The base of a robot arm is open underneath, and a steel plate 358 mm across and 2 mm thick closes it. This part keeps splashes and oily floor dirt out of that joint (IP54). Measured from the base's vertical axis, the opening is 326 mm across, the recess round it is 361 mm across and 8 mm deep, and eight M4 screws stand evenly on a 344 mm circle; their heads are 4 mm high and must stay clear of the floor. We need 400 a year.

The joint is flat, sees oil and is pulled up by only eight screws, so a soft flat ring suits it. NBR stands oil, and a steel-rule die cuts outline and holes in one stroke.

The height is limited: plate and screw heads take 6 of the recess's 8 mm. A 1 mm sheet, squeezed to about 0.8, leaves the heads 1.2 mm above the floor.

The outside is 358 mm, flush with the plate and 1.5 mm clear of the recess wall. The inside is 328 mm, so the rubber stays 1 mm back from the edge of the opening. That gives a band 15 mm wide. The 5 mm holes pass the M4 screws with play and leave at least 4.5 mm of rubber on either side.

The model, in CadQuery:

```python
"""Bottom gasket."""

import math
import cadquery as cq


def polar(radius, angle):
    return radius * math.cos(math.radians(angle)), radius * math.sin(math.radians(angle))


def circle_of(pcd, count, start=None):
    """Evenly spaced spots, half a pitch off the x axis unless a start is given."""
    return [polar(pcd / 2, (180 / count if start is None else start) + 360 * k / count) for k in range(count)]


FLOOR_D = 360
FLOOR_OPENING = 326
FLOOR_SPOTS = circle_of(344, 8)

PANEL_GASKET = 1

result = (
    cq.Workplane("XY")
    .circle(FLOOR_D / 2 - 1)
    .circle(FLOOR_OPENING / 2 + 1)
    .pushPoints(FLOOR_SPOTS)
    .circle(5 / 2)
    .extrude(PANEL_GASKET)
)
```
